Inner half of a shuffling toy's left foot, split on an upright fore-and-aft plane. Datum: the floor under the ankle, on that plane.

- Two rollers, 14 mm across and 14 mm wide, centred on the plane, 30 mm ahead and 34 mm behind. Axles: 2 by 20 mm.
- Each roller's inner 3 mm is a ratchet, 12.4 mm across with teeth 1.1 mm deep. Rollers must turn when the foot slides forward and lock when it pushes back.
- Two leg links, 3 to 7.5 mm inward, hang on 3 by 16 mm pins 24 mm up, at 0 and 12 mm behind. The pins end 13.3 mm inward.
- The outer half has 4.8 mm screw bosses 40.5 mm ahead, 15.5 mm up, and 27 mm behind, 20 mm up. They stand 1.2 mm past the plane and take 2.3 by 8 mm screws.
- Reach inward: 25 mm at most.
- Load: 5.4 N of weight, 6 N of push.
- 120,000 a year.

The floor itself can work the lock. When the foot pushes back, it drags the rollers forward in the foot. So the axles lie in slots with 1.2 mm of float, and a fixed tooth stands 0.35 mm ahead of each ratchet. The float carries the ratchet 0.85 mm deep onto the tooth. On the forward stroke the roller moves back and turns freely, without springs or pawls.

Slots, teeth and bosses all run across the foot, so they draw straight out of an injection mould. The shell is ABS with 1.6 mm walls, and its sole stays 1.5 mm off the floor with a window for each roller.

The blocks that carry the axles measure 6 by 7.4 mm. Solid behind its slot, each would be nearly four times as thick as the wall, so it would sink and hold up every shot. So each block has two cores 3 mm wide, drawn from the parting and ending at the shell's inward wall: one 1.4 mm high that runs on from the end of the slot, too low for the axle to follow, and one 1.5 mm high just above the sole. Behind the slot they leave the block 1.5 to 1.9 mm thick all round.

Blind holes of 3.2 mm hold the ankle pins over more than 5 mm, and the two halves trap pins and axles between them. An opening in the top lets the links swing. The screw wells are in this half, so the heads face the other foot and are hardly seen.

The model, in CadQuery:

```python
"""Left inner foot."""

import math
import cadquery as cq

WALL = 1.6
DRAFT = 0.7  # degrees
SKIN_DRAFT = 1.5
SHUT_DRAFT = 3  # of a window's edge, where the halves of a mould shut on each other
GAP = 0.2  # play of moulded pieces that run or slip
CLEAR_D, BOSS_D = 2.6, 4.8
WELL_D = 5.2
WELL_BOSS_D = 7.6
SPIGOT = 1.2
WELL_FLOOR = 1.5
ROD_D = 3
LEG_X, HIP_Z, LEG_LENGTH, STRUT_Y = 33, 114, 90, 12
ANKLE_Z = HIP_Z - LEG_LENGTH
BAR_X = 25.5
BAR_T = 4.5
HEEL_END = 44  # the heel and its roller reach back under the weight of the battery cells in the toy's back
FOOT = ((1.5, -48, HEEL_END, 20.6, 20.6, 3.6), (11, -47.2, HEEL_END, 20.4, 20.4, 3.6), (19, -44, 40, 19.3, 19.3, 3.6), (25, -38, 31.5, 16.9, 16.9, 3.6), (29.5, -31, 23, 14.6, 14.6, 3.6),
        (32.4, -24, 16, 11.5, 11.5, 3.6))
WELT = ((1.5, -49.6, 20, 22.6, 22.6, 3.5), (4.4, -49.4, 20, 22.4, 22.4, 3.5))
HEEL_AT, HEEL_D, HEEL_X = (10, 13), 21, 22.2
FOOT_SCREWS = ((-40.5, 15.5), (27, 20))
WHEEL_Y = (-30, HEEL_END - 10)
WHEEL_D = 14
WHEEL_W = 14
RATCHET_W = 3
RATCHET_D = 12.4
FLOAT = 1.2
AXLE_L, ANKLE_PIN_L = 20, 16


def oblong(y0, y1, z0, z1):
    return (y0, z0), (y1, z0), (y1, z1), (y0, z1)


def outline(corners, x, inset=0.0, r=0):
    """The closed wire through counterclockwise corners (y, z) at x, moved inward by inset."""
    at = [cq.Vector(x, y, z) for y, z in corners]
    tips = []
    for k, corner in enumerate(at):
        come, go = (corner - at[k - 1]).normalized(), (at[(k + 1) % len(at)] - corner).normalized()
        left = cq.Vector(1, 0, 0).cross(come + go)
        tips.append(corner + left * (inset / (1 + come.dot(go))))
    wire = cq.Wire.makePolygon(tips, close=True)
    return wire.fillet2D(max(r - inset, 0.15), wire.Vertices()) if r else wire


def taper(length, draft=DRAFT):
    return abs(length) * math.tan(math.radians(draft))


def prism(corners, a, b, draft=DRAFT, r=0):
    """The outline at x = a, drawn to b and narrowing by the draft."""
    return cq.Solid.makeLoft([outline(corners, a, 0, r), outline(corners, b, taper(b - a, draft), r)], True)


def rib(corners, tip, root, r=0):
    return prism(corners, tip, root, -DRAFT, r)


def pin(at, d, a, b, draft=DRAFT):
    """A round of diameter d at x = a, drawn to b and narrowing by the draft."""
    base = cq.Plane(origin=(a, *at), xDir=(0, 0.6, 0.8), normal=(b - a, 0, 0))
    if draft:
        shape = cq.Solid.makeCone(d / 2, d / 2 - taper(b - a, draft), abs(b - a))
    else:
        shape = cq.Solid.makeCylinder(d / 2, abs(b - a))
    return shape.moved(base.location)


def post(at, d, tip, root):
    return pin(at, d, tip, root, -DRAFT)


def bore(at, d, a, b):
    return pin(at, d, a, b, 0)


def even(rows, count):
    """Rows at even steps, on curves that pass through the given ones and never overshoot them."""
    steps = [math.hypot(b[0] - a[0], max(abs(v - u) for u, v in zip(a[1:5], b[1:5]))) for a, b in zip(rows, rows[1:])]
    rates = [[(v - u) / h for u, v in zip(a, b)] for a, b, h in zip(rows, rows[1:], steps)]
    slopes = [rates[0], *([2 * p * q / (p + q) if p * q > 0 else 0 for p, q in zip(a, b)] for a, b in zip(rates, rates[1:])), rates[-1]]
    out = []
    for i in range(count):
        s, k = i * sum(steps) / (count - 1), 0
        while k < len(steps) - 1 and s > steps[k]:
            s, k = s - steps[k], k + 1
        t, h = s / steps[k], steps[k]
        out.append([(1 + 2 * t) * (1 - t) ** 2 * a + t * (1 - t) ** 2 * h * p + t * t * (3 - 2 * t) * b + t * t * (t - 1) * h * q
                    for a, b, p, q in zip(rows[k], rows[k + 1], slopes[k], slopes[k + 1])])
    return out


def arch(z, y0, y1, mid, high, n, slope, lean):
    """Half a section across Z: y0 to y1 wide at x = mid and reaching high toward -X; n is 2 for an ellipse and more for a fuller one."""
    y, half = (y0 + y1) / 2, (y1 - y0) / 2
    draw = min(slope * high, 0.6 * half)
    turns = [k * math.pi / 200 for k in range(201)]
    rise = [abs(math.sin(t)) ** (2 / n) if 0 < k < 200 else 0 for k, t in enumerate(turns)]
    fine = [(y + (half - draw * r) * math.copysign(abs(math.cos(t)) ** (2 / n), math.cos(t)), high * r) for t, r in zip(turns, rise)]
    run = [0]
    for a, b in zip(fine, fine[1:]):
        run.append(run[-1] + math.dist(a, b))
    flat, i = [fine[0]], 0
    for k in range(1, 14):
        s = run[-1] * k / 14
        while run[i + 1] <= s:
            i += 1
        flat.append([a + (b - a) * (s - run[i]) / (run[i + 1] - run[i]) for a, b in zip(fine[i], fine[i + 1])])
    flat.append(fine[-1])
    ways = [cq.Vector(-way * high, -draw, way * lean * high).normalized() * (run[-1] / 14) for way in (1, -1)]
    return cq.Edge.makeSpline([cq.Vector(mid - h, v, z + lean * h) for v, h in flat], tangents=ways, parameters=list(range(15)), scale=False)


def limb(rows, inset=0.0):
    """The inner half of a smooth solid along Z through rows (z, y0, y1, inward, outward, n), drafted from x = 0.
    A positive inset gives the room inside it, which runs past the parting; a negative one a proud skin."""
    count = 16 if len(rows) > 2 else 2
    fine, laid = even(rows, 800), even(rows, count)
    first, last = rows[0][0], rows[-1][0]
    if inset:
        end_inset = inset * (1 if inset > 0 else 0.7)
        start, end = first + end_inset, last - end_inset
        for row in laid:
            row[0] = start + (row[0] - first) * (end - start) / (last - first)
            near = [(r, math.sqrt(inset ** 2 - (r[0] - row[0]) ** 2)) for r in fine if abs(r[0] - row[0]) < abs(inset)]
            for i, way in enumerate((1, -1, -1), 1):
                way *= math.copysign(1, inset)
                row[i] = way * max(way * r[i] + reach for r, reach in near)
            row[5] = near[len(near) // 2][0][5]
    mid, wires = (1 if inset > 0 else 0), []
    for k, (z, y0, y1, inward, _, n) in enumerate(laid):
        a, b = laid[max(k - 1, 0)], laid[min(k + 1, count - 1)]
        steep = min(math.hypot(1, max(abs(b[1] - a[1]), abs(b[2] - a[2])) / (b[0] - a[0])), 2)
        lean = taper(1, DRAFT + 0.2) * (1 - 2 * (z - laid[0][0]) / (laid[-1][0] - laid[0][0]))
        curve = arch(z, y0, y1, mid, inward + mid, n, taper(steep, SKIN_DRAFT), lean)
        wires.append(cq.Wire.assembleEdges([curve, cq.Edge.makeLine(cq.Vector(mid, y0, z), cq.Vector(mid, y1, z))]))
    return cq.Solid.makeLoft(wires)


def well_boss(at):
    return post(at, WELL_BOSS_D, 2, -25)


def well(at):
    floor = -(SPIGOT + WELL_FLOOR)
    return [bore(at, BOSS_D + GAP, 1, -SPIGOT), bore(at, CLEAR_D, 0, floor - 1), post(at, WELL_D, floor, -25)]


def heel_drum(inset=0.0):
    x, r = inset - HEEL_X, HEEL_D / 2 - inset
    return (
        cq.Workplane(cq.Plane(origin=(0, *HEEL_AT), xDir=(1, 0, 0), normal=(0, -0.8, 0.6)))
        .polyline([(-10, 0), (-10, r + 0.2), (x, r), (x, 0)])
        .close()
        .revolve(360, (0, 0, 0), (1, 0, 0))
        .faces("<X")
        .edges()
        .fillet(2.2 - inset)
        .val()
    )


def foot_form(inset=0.0):
    return limb(FOOT, inset).fuse(heel_drum(inset))


def foot_windows():
    windows = [prism(oblong(y - 7.2 - FLOAT, y + 7.2, -1, 3.9), 1, -(WHEEL_W / 2 + 0.3), SHUT_DRAFT) for y in WHEEL_Y]
    reach = LEG_X - BAR_X + 0.6
    return windows + [prism(oblong(-7.7, STRUT_Y + 5.9, 28.2, 36), 1, -reach, SHUT_DRAFT)]


def axle_slot(y, z):
    return (
        cq.Workplane("YZ")
        .center(y - FLOAT / 2, z)
        .rect(FLOAT + 2 * 1.05, 2 * 1.08)
        .extrude(-(AXLE_L / 2 + GAP))
        .edges("|X")
        .fillet(0.9)
        .val()
    )


def make_left_inner_foot():
    bar_face = BAR_X - LEG_X - 0.3
    pivots, wheel_face, axle_z = [(0, ANKLE_Z), (STRUT_Y, ANKLE_Z)], -(WHEEL_W / 2 + 0.3), WHEEL_D / 2

    inside = []
    for y in WHEEL_Y:
        # cores thin the axle blocks, and end at the shell's wall: one lies on the sole, one runs on from the slot and is too low for the axle
        cores = [prism(oblong(y - FLOAT / 2 - 1.5, y - FLOAT / 2 + 1.5, low, high), wheel_face + 0.2, -26, r=0.3)
                 for low, high in ((2.5, 4.8), (axle_z - 0.75, axle_z + 0.75))]
        inside.append(rib(oblong(y - FLOAT - 2.4, y + 2.4, 2, axle_z + 2.4), wheel_face, -25, r=1).cut(*cores))
    inside += [post(at, 5.6, bar_face, -25) for at in pivots]
    holes = [axle_slot(y, axle_z) for y in WHEEL_Y]
    holes += [pin(at, ROD_D + 0.2, bar_face + 0.2, (BAR_X + BAR_T / 2 - LEG_X) - (ANKLE_PIN_L / 2 + 0.1)) for at in pivots]

    # the fixed teeth lock the rollers when their axles float forward
    for wheel_y in WHEEL_Y:
        y = wheel_y - RATCHET_D / 2 - 0.35
        tooth = ((y, axle_z - 0.4), (y, axle_z + 0.4), (y - 3.5, axle_z + 1.5), (y - 3.5, 2), (y - 2.2, 2), (y - 2.2, axle_z - 1.1))
        inside.append(rib(tooth, RATCHET_W - WHEEL_W / 2 - 0.6, -25))
    inside += [well_boss(at) for at in FOOT_SCREWS]
    holes += [cut for at in FOOT_SCREWS for cut in well(at)]

    panel = (
        cq.Workplane("XY", origin=(0, 0, 4))
        .polyline([(0, -60), (-9.6, -60), (-9.4, -29), (-24, -27), (-24, -21), (0, -21)])
        .close()
        .extrude(29)
        .val()
    )
    return (
        cq.Workplane(obj=foot_form())
        .union(limb(WELT).intersect(prism(oblong(-60, -18, 1.9, 8), 0, -25)))
        .union(prism(oblong(-50.6, -44, 1.7, 4.8), 0, -12.4, r=0.8))  # toe bumper
        .union(limb(FOOT, -0.5).intersect(panel))
        .cut(foot_form(WALL).cut(*inside))
        .cut(cq.Workplane("XY").newObject([*foot_windows(), *holes]))
    )


result = make_left_inner_foot()
```
